A small road-marking robot has a welded frame, and this is its straight side member. One part must serve left and right, 400 a year.

Datum: the middle of the member's centre line; forward is positive.
- Rear corner: a cross member at 90°, centre lines meeting at -195.
- Front corner: a member turned 10° inward, centre lines meeting at +195.
- Both neighbours are 30 wide and 20 high, and all faces finish flush.
- Two threaded bushes, 12 diameter and 30 long, lie crosswise at +96 and +136. They carry a wheel guard.
- Two bushes, 10 diameter and 20 long, stand upright at -120 and -20, 5.5 outboard of the centre line.
- A person lifts the machine by the guard: 250 N upward, 111 outboard of the centre line. Assume this member takes all the twist.
- Used outdoors in rain.

The lift decides the section. 250 N × 111 mm is 28 N m of twist. A closed 30 × 20 × 1.5 box tube carries it at 28,000 / (2 × 527 mm² × 1.5) = 18 MPa. An open channel of the same size and wall would see about 530 MPa and yield.

S235 tube is cheap, welds well and takes powder coat with the finished frame. The saw does most of the work. The rear end is mitred at 45°. The front is cut at 5°, half the 10° turn, so both tubes show the same cut face. The centre line is 390 long.

Bush holes are 12.2 and 10.2, giving 0.2 of play for assembly before welding. All of them go right through both walls. Turned over, the same piece therefore fits the other side, with the upright bushes still outboard.

The model, in build123d:

```python
"""Side rail."""

import math
from build123d import *

TUBE_W, TUBE_H, TUBE_WALL, TUBE_R = 30, 20, 1.5, 2
FRAME_HALF = 185
FRAME_REAR = -140
KINK_Y = 265
NOSE_ANGLE = 10
SIDE_X, SIDE_MID = FRAME_HALF - TUBE_W / 2, (FRAME_REAR + TUBE_W / 2 + KINK_Y) / 2
SIDE_L = KINK_Y - FRAME_REAR - TUBE_W / 2
TUBE_BUSH, FOOT_BUSH = (12, TUBE_W, 6, 5, 17), (10, TUBE_H, 5, 4.2, 12)  # diameter, length, thread, tap drill, thread depth
BUSH_PLAY = 0.2
GUARD_FRONT = 186
GUARD_BOLT_Y = 20
HOOP_X = 175.5
FOOT_BOLT_Y = 50
LOW = (Align.CENTER, Align.CENTER, Align.MIN)
CUT = Mode.SUBTRACT
FORE = (0, 1, 0)
SIDES = (-1, 1)


def polar(r, angle):
    return r * math.cos(math.radians(angle)), r * math.sin(math.radians(angle))


def rod(d, low, high, places=((0, 0),), mode=Mode.ADD):
    with Locations(*[(x, y, low) for x, y in places]):
        Cylinder(d / 2, high - low, align=LOW, mode=mode)


def holes(d, low, high, places=((0, 0),)):
    rod(d, low, high, places, CUT)


def peg(d, start, way, length, mode=Mode.ADD):
    with Locations(Plane(start, z_dir=way)):
        Cylinder(d / 2, length, align=LOW, mode=mode)


def box_tube(length, start=0, end=0):
    """Frame tube along x about its middle; its mitres leave the -y side the longer."""
    with BuildPart() as tube:
        with BuildSketch(Plane.YZ):
            RectangleRounded(TUBE_W, TUBE_H, TUBE_R)
            RectangleRounded(TUBE_W - 2 * TUBE_WALL, TUBE_H - 2 * TUBE_WALL, TUBE_R - TUBE_WALL, mode=CUT)
        extrude(amount=length / 2 + TUBE_W, both=True)
        for side, angle in zip(SIDES, (start, end)):
            x, y = polar(1, angle)
            split(bisect_by=Plane((side * length / 2, 0, 0), z_dir=(side * x, y, 0)), keep=Keep.BOTTOM)
    return tube.part


SIDE_GUARD_HOLES = [GUARD_FRONT + s * GUARD_BOLT_Y - SIDE_MID for s in SIDES]
SIDE_HOOP_HOLES = [(s * FOOT_BOLT_Y - SIDE_MID, SIDE_X - HOOP_X) for s in SIDES]
TUBE_BUSH_HOLE, FOOT_BUSH_HOLE = TUBE_BUSH[0] + BUSH_PLAY, FOOT_BUSH[0] + BUSH_PLAY
MITRES = {"rear": (45, 45), "side": (45, NOSE_ANGLE / 2), "nose": (NOSE_ANGLE / 2, 45 - NOSE_ANGLE / 2), "front": (45 - NOSE_ANGLE / 2,) * 2}

with BuildPart() as tube:
    add(box_tube(SIDE_L, *MITRES["side"]))
    for x in SIDE_GUARD_HOLES:
        peg(TUBE_BUSH_HOLE, (x, -TUBE_W, 0), FORE, 2 * TUBE_W, CUT)
    holes(FOOT_BUSH_HOLE, -TUBE_H, TUBE_H, SIDE_HOOP_HOLES)

result = tube.part
```
